In the emergency path of a 160 kVA power cabinet, each phase passes a fuse and then a contactor. A rigid conductor joins the two.

- Current: 231 A continuous, in air that may be well above the room's 40 °C.
- Fuse end: M8 bolt through a flat tag. The fuse's body begins 13 mm behind the bolt's centre.
- Contactor end: M8 thread in a round terminal, level with the top of the tag. Its second terminal, of the opposite side, is 34 mm away, with a bolt washer 18 mm across.
- Bolt centres: 90 mm apart.
- The fuses stand 40 mm apart and the contactors are 56 mm wide, so the three conductors leave their fuses at -3°, 13° and 30° from straight ahead.
- Three a cabinet, 3,000 a year.

One shape has to serve three angles, and the fuse's body is close. Round ends settle that: with a 12 mm radius the end clears the body by 1 mm at any angle. A square end of the same width would reach 16.4 mm back at 30° and hit it.

So the link is a flat bar 24 mm wide with full-radius ends and two 9 mm holes, 90 mm apart. Copper 5 mm thick gives 231 / 120 = 1.9 A/mm², and 3.1 beside the holes. The whole link loses about 0.85 W with its copper at 80 °C. At the contactor, 13 mm of air remains to the other terminal's washer.

Both seats are level, so no bend is needed. The outline is laser cut from plate, which needs no die, then tumbled to take off the burr and tin plated to keep the bolted faces from oxidising.

CAD program (FreeCAD, mm):

```python
"""Bypass link."""

import FreeCAD as App
import Part
from FreeCAD import Vector

LINK_L = 90
LINK_W = 24
LINK_T = 5

r = LINK_W / 2
outline = Part.Wire([
    Part.LineSegment(Vector(0, -r, 0), Vector(LINK_L, -r, 0)).toShape(),
    Part.Arc(Vector(LINK_L, -r, 0), Vector(LINK_L + r, 0, 0), Vector(LINK_L, r, 0)).toShape(),
    Part.LineSegment(Vector(LINK_L, r, 0), Vector(0, r, 0)).toShape(),
    Part.Arc(Vector(0, r, 0), Vector(-r, 0, 0), Vector(0, -r, 0)).toShape(),
])
result = Part.Face(outline).extrude(Vector(0, 0, LINK_T))

for x in (0, LINK_L):
    result = result.cut(Part.makeCylinder(9 / 2, LINK_T + 2, Vector(x, 0, -1)))

Part.show(result)
```
